This half closes the back of a pneumatic vane actuator and takes its air connections. All depths run back from the joint face; angles start midway between the ports.
- Front half: spigot 37.97 across, 1.05 high. Three M4 × 18 screws, heads 5.5 × 4, on a 36 circle at 60, 180 and 300 degrees, must reach 8 into it.
- Cavity: 28 bore, end wall at 9.5, corner radius 1.5. Two chamber seals, one on the vane and the stopper seal midway between the ports, carry a crown that fills the bore's mouth: 0.3 high at the joint face, gone at 1.
- Shaft seal space 10.2 across to 12, bearing 10 × 3 to 15, fitted from the cavity; shaft 6.
- Switch unit: face at 14.5, boss 14 × 1.5, three M4 on the 36 circle at 0, 120 and 240 degrees. All six screw heads lie sunk.
- Two M5 flow controls at ±25 degrees, 5.5 back; studs 3.4 long, feet 9.1 across.
- Two 3 mm pins at radius 10, ±95 degrees, enter the end wall by 3.5.
- Proof 1.05 MPa; 5,000 yearly.

Six screw heads must sink below the rear face, which suits a die casting: six pockets come out of the tool ready. They are 4.5 mm deep, open to the rim, 7.6 mm wide at the floor and drafted 4.5 degrees. Turning, drilling and tapping finish the A380 casting.

The pockets come close to the cavity. Its 1.5 mm corner radius leaves about 1.3 mm of metal there; a sharp corner would leave 0.7.

The joint face keeps 1.6 mm of land between bore mouth and screw holes, and a 38 mm rim fits over the front spigot. The switch threads are blind, and their drilled holes end 1.1 mm short of that face.

Each port has a 10 mm flat seat, 4.1 mm of thread for the 3.4 mm stud, and a drilling on into the bore. The pin holes are 3.04 mm and 4 deep, so the pins slide in without touching bottom.

CAD program (FreeCAD, mm):

```python
"""Rear body. Z is the shaft, z = 0 the joint face; depths toward the rear are negative z, and +X lies midway between the ports."""

import math

import FreeCAD as App
import Part
from FreeCAD import Vector

M4, M5 = (4, 0.7), (5, 0.8)  # diameter, pitch
LEAD_IN = 0.3  # usual chamfer at the mouth of a bore or thread
TAP_ROOM = 1.6  # pitches of drilled hole under a tap
DRILL_POINT = 140
BODY_D, BODY_L, SEAM_FROM_REAR = 42, 29, 15.5
HALF_L = BODY_L / 2  # the joint face lies in the middle, inside the rear half's rim
RIM_CHAMFER, SEAM_CHAMFER = 0.5, 0.2
REAR_BOSS_D, REAR_BOSS_H = 14, 1.5  # centres a switch unit
BOSS_ROOT_R = 0.4
SHAFT_HOLE_D = 6.4
BOLT_R = 18
BODY_SCREW_ANGLES = (60, 180, 300)
MOUNT_ANGLES = (0, 120, 240)
BODY_SCREW_HOLE_D = 4.2
REAR_THREAD_L = 7.2
POCKET_W, POCKET_DEPTH, POCKET_DRAFT, POCKET_ROOT_R = 7.6, 4.5, 4.5, 0.4
POCKET_FLOOR = POCKET_DEPTH - HALF_L
PORT_ANGLE, PORT_FROM_REAR = 25, 9
PORT_Z = PORT_FROM_REAR - HALF_L
PORT_SEAT_R, PORT_SEAT_D = 20.3, 10
PORT_THREAD_L, PORT_DRILL_L = 4.1, 6.8  # port M5 x 0.8, drilled through beside the stopper seal
BORE_D, BORE_L, BORE_CORNER_R = 28, 19, 1.5  # vane cavity
MOUTH_L = 1  # each bore's lead-in; the two form a shallow vee, which a crown on both chamber seals fills
REGISTER_D, REGISTER_PLAY, SEAM_GAP = 38, 0.03, 0.05
REGISTER_H = SEAM_FROM_REAR - HALF_L
GLAND_D, GLAND_L = 10.2, 2  # the bearing passes through it without touching
BACKUP_T = 0.5
BEARING_W = 3
SEAT_D = 9.998
SEAT_CORNER_R = 0.1  # no larger than the bearing's corner, so that the outer ring reaches its shoulder
RELIEF_D, RELIEF_L = 8.6, 0.2
BACKUP_Z = BORE_L / 2 + GLAND_L
BEARING_Z = BACKUP_Z + BACKUP_T
SEAT_Z = BEARING_Z + BEARING_W
FRONT_SHAFT_L = 20
SHAFT_FRONT_Z = HALF_L + FRONT_SHAFT_L
PIN_R = 10
PIN_ANGLE = 95
PIN_ANGLES = (PIN_ANGLE, -PIN_ANGLE)
PIN_SLIP_D, PIN_SLIP_L = 3.04, 4  # behind they slide into reamed holes that take their longest length
ORIGIN, X, Y, Z = Vector(0, 0, 0), Vector(1, 0, 0), Vector(0, 1, 0), Vector(0, 0, 1)


def core_d(thread):
    d, pitch = thread
    return d - pitch


def point_h(d, angle=DRILL_POINT):
    return d / 2 / math.tan(math.radians(angle / 2))


def polar(r, angle):
    return r * math.cos(math.radians(angle)), r * math.sin(math.radians(angle))


def on_circle(r, angles, z, facing=1):
    """Places on a face at z that looks up (1) or down (-1)."""
    return [App.Placement(Vector(*polar(r, a), z), App.Rotation(X, 0 if facing > 0 else 180)) for a in angles]


def radial(r, angle, z):
    """A place whose Z points away from the axis and whose X points to the rear."""
    return App.Placement(ORIGIN, App.Rotation(Z, angle)) * App.Placement(Vector(r, 0, z), App.Rotation(Y, 90))


def half_section(*points):
    """The (r, z) outline of a round piece."""
    corners = [Vector(r, 0, z) for r, z in points]
    return Part.Face(Part.makePolygon(corners + corners[:1]))


def circles(shape, r, z):
    """The circular edges of radius r at height z."""
    return [e for e in shape.Edges if isinstance(e.Curve, Part.Circle)
            and abs(e.Curve.Radius - r) < 1e-5 and abs(e.Curve.Center.z - z) < 1e-5]


def drilled(d, depth):
    """A blind hole down from z = 0 that ends in the drill's point."""
    return half_section((0, 0), (d / 2, 0), (d / 2, -depth), (0, -depth - point_h(d))).revolve(ORIGIN, Z, 360)


def flat_bottomed(d, depth):
    """A reamed hole down from z = 0 with a lead-in and a flat floor."""
    outline = half_section((0, 0), (d / 2 + LEAD_IN, 0), (d / 2, -LEAD_IN), (d / 2, -depth), (0, -depth))
    return outline.revolve(ORIGIN, Z, 360)


def tapped(thread, depth):
    """A blind tapped hole down from z = 0."""
    d, pitch = thread
    hole = drilled(core_d(thread), depth + TAP_ROOM * pitch)
    return hole.multiFuse([
        Part.makeCylinder(d / 2, depth, Vector(0, 0, -depth)),
        Part.makeCone(d / 2, d / 2 + LEAD_IN, LEAD_IN, Vector(0, 0, -LEAD_IN)),
    ]).removeSplitter()


def cavity(side):
    """Half of the vane cavity with gland, bearing seat and shaft hole; side is 1 in front, -1 behind."""
    bore, wall, gland, seat, through = BORE_D / 2, BORE_L / 2, GLAND_D / 2, SEAT_D / 2, SHAFT_FRONT_Z
    points = [(0, 0), (bore + LEAD_IN, 0), (bore, MOUTH_L), (bore, wall), (gland + LEAD_IN, wall), (gland, wall + 2 * LEAD_IN), (gland, BEARING_Z),
              (seat, BEARING_Z + LEAD_IN), (seat, SEAT_Z), (RELIEF_D / 2, SEAT_Z), (RELIEF_D / 2, SEAT_Z + RELIEF_L), (SHAFT_HOLE_D / 2, SEAT_Z + RELIEF_L),
              (SHAFT_HOLE_D / 2, through), (0, through)]
    hollow = half_section(*[(r, side * z) for r, z in points]).revolve(ORIGIN, Z, 360)
    hollow = hollow.makeFillet(BORE_CORNER_R, circles(hollow, bore, side * wall))
    return hollow.makeFillet(SEAT_CORNER_R, circles(hollow, seat, side * SEAT_Z))


def register(side):
    """The (r, depth) corners from a half's joint face out to its seam: a spigot in front, a rim round it behind."""
    if side > 0:
        r, seam = (REGISTER_D - REGISTER_PLAY) / 2, REGISTER_H + SEAM_GAP
        return [(r - LEAD_IN, 0), (r, LEAD_IN), (r, seam)]
    r, seam = REGISTER_D / 2, -REGISTER_H
    return [(r, 0), (r, seam + SEAM_CHAMFER), (r + SEAM_CHAMFER, seam)]


def outside(boss_d, boss_h, side):
    """The turned outline of a body half from the joint face to its boss."""
    r, boss, top, seam = BODY_D / 2, boss_d / 2, HALF_L + boss_h, register(side)[-1][1]
    points = [(0, 0), *register(side), (r - SEAM_CHAMFER, seam), (r, seam + SEAM_CHAMFER), (r, HALF_L - RIM_CHAMFER), (r - RIM_CHAMFER, HALF_L), (boss, HALF_L),
              (boss, top - LEAD_IN), (boss - LEAD_IN, top), (0, top)]
    turned = half_section(*[(x, side * z) for x, z in points]).revolve(ORIGIN, Z, 360)
    return turned.makeFillet(BOSS_ROOT_R, circles(turned, boss, side * HALF_L))


def slot(r, z):
    """The outline of a pocket with end radius r at height z."""
    inner, outer = BOLT_R, BOLT_R + POCKET_W
    return Part.Wire([
        Part.LineSegment(Vector(inner, -r, z), Vector(outer, -r, z)).toShape(),
        Part.Arc(Vector(outer, -r, z), Vector(outer + r, 0, z), Vector(outer, r, z)).toShape(),
        Part.LineSegment(Vector(outer, r, z), Vector(inner, r, z)).toShape(),
        Part.Arc(Vector(inner, r, z), Vector(inner - r, 0, z), Vector(inner, -r, z)).toShape(),
    ])


def screw_pocket():
    """A cast pocket, open to the rim, on the +X side of the rear face."""
    height = POCKET_DEPTH + REAR_BOSS_H
    spread = height * math.tan(math.radians(POCKET_DRAFT))
    pocket = Part.makeLoft([slot(POCKET_W / 2, POCKET_FLOOR), slot(POCKET_W / 2 + spread, POCKET_FLOOR - height)], True, True)
    return pocket.makeFillet(POCKET_ROOT_R, [e for e in pocket.Edges if e.CenterOfMass.z > POCKET_FLOOR - 0.001])


body = outside(REAR_BOSS_D, REAR_BOSS_H, -1).cut(cavity(-1))

pocket = screw_pocket()
for angle in BODY_SCREW_ANGLES + MOUNT_ANGLES:
    body = body.cut(pocket.rotated(ORIGIN, Z, angle))

screw_hole = Part.makeCylinder(BODY_SCREW_HOLE_D / 2, BODY_L)
for place in on_circle(BOLT_R, BODY_SCREW_ANGLES, -HALF_L):
    body = body.cut(screw_hole.transformed(place.toMatrix()))

mount_hole = tapped(M4, REAR_THREAD_L)
for place in on_circle(BOLT_R, MOUNT_ANGLES, POCKET_FLOOR, -1):
    body = body.cut(mount_hole.transformed(place.toMatrix()))

pin_hole = flat_bottomed(PIN_SLIP_D, PIN_SLIP_L)
for place in on_circle(PIN_R, PIN_ANGLES, -BORE_L / 2):
    body = body.cut(pin_hole.transformed(place.toMatrix()))

port_r = M5[0] / 2
port = [
    Part.makeCylinder(PORT_SEAT_D / 2, BODY_D / 2 - BOLT_R),
    Part.makeCone(port_r, port_r + LEAD_IN, LEAD_IN, Vector(0, 0, -LEAD_IN)),
    Part.makeCylinder(port_r, PORT_THREAD_L, Vector(0, 0, -PORT_THREAD_L)),
    Part.makeCylinder(core_d(M5) / 2, PORT_DRILL_L, Vector(0, 0, -PORT_DRILL_L)),
]
for angle in (PORT_ANGLE, -PORT_ANGLE):
    place = radial(PORT_SEAT_R, angle, PORT_Z)
    for piece in port:
        body = body.cut(piece.transformed(place.toMatrix()))

result = body.removeSplitter()
Part.show(result)
```
